The black nose of a small toy puppy sits in a pocket in its white ABS muzzle. Taking the flat floor of the pocket as datum, the muzzle's surface is about 2.6 mm in front of it at the middle. The pocket is a rounded triangle, point down, about 10.8 mm wide and 6.0 mm high. A 3.1 mm hole goes through the floor on the centre line, 2.1 mm above the pocket's lowest point; the wall there is 1.3 mm thick, with at least 5 mm free behind it. Children pick at the nose with their nails and the toy falls on its face, so it must offer no edge to grip and must stay in. The yearly quantity is 200,000.

A separate black moulding gives a clean colour edge without painting. It is ABS like the muzzle, so the two can be cemented face to face.

The outline follows the pocket with about 0.08 mm of gap at the sides, too little for a nail. The front stands 2.5 mm above the floor, about 0.1 mm under the muzzle's surface at the middle. It is rounded at 15 mm across and 6 mm upright: at the pocket's top and upper corners the muzzle falls away to about 1.1 mm above the floor, and the nose to about 1.0 mm. Its rim so lies 0.1 to 0.3 mm under the muzzle's surface all round, and offers no edge for a nail to catch or for a fall to strike. A front that stands half a millimetre proud of the muzzle, 3.1 mm above the floor, would lift this sharp rim 0.3 to 0.5 mm out of the muzzle, enough for both.

A 3.0 mm peg, 3 mm long, goes through the hole. It places the nose while the cement sets and adds glued surface; its end is chamfered to find the hole. The mould parts on the flat back face. The gate is at the end of the peg, which stands free inside the head, so the visible face has no mark and the seat needs no trimming.

CAD program (FreeCAD, mm):

```python
"""Nose, placed as in the whole puppy: forward is -y, z is up, and the pocket's floor lies at y = -34."""

import FreeCAD as App
import Part
from FreeCAD import Vector

NOSE_OUTLINE = [(0, 92.4), (3.3, 92.0), (5.3, 90.6), (4.3, 88.6), (1.6, 86.9), (0, 86.5)]  # x, z
NOSE_TIP, NOSE_RADII = (-36.5, 88.4), (15, 6)  # across and upright; the tip lies so far back that the rim stays under the muzzle's surface
NOSE_FLOOR, NOSE_PEG = -34.0, (3.0, 88.6)  # peg: diameter, z


def nose_outline(y):
    halves = []
    for side in (1, -1):
        half = Part.BSplineCurve()
        half.interpolate(
            Points=[Vector(side * x, y, z) for x, z in NOSE_OUTLINE],
            InitialTangent=Vector(side, 0, 0),
            FinalTangent=Vector(-side, 0, 0),
        )
        halves.append(half)
    outline, other = halves
    outline.join(other)
    return Part.Face(Part.Wire([outline.toShape()]))


nose = nose_outline(NOSE_FLOOR).extrude(Vector(0, -5, 0))
wide, high = NOSE_RADII
nose = nose.common(Part.makeTorus(wide - high, high, Vector(0, NOSE_TIP[0] + wide, NOSE_TIP[1])))

peg = Part.makeCylinder(NOSE_PEG[0] / 2, 3, Vector(0, NOSE_FLOOR, NOSE_PEG[1]), Vector(0, 1, 0))
peg = peg.makeChamfer(0.3, [max(peg.Edges, key=lambda e: e.CenterOfMass.y)])

result = nose.fuse(peg).removeSplitter()
Part.show(result)
```
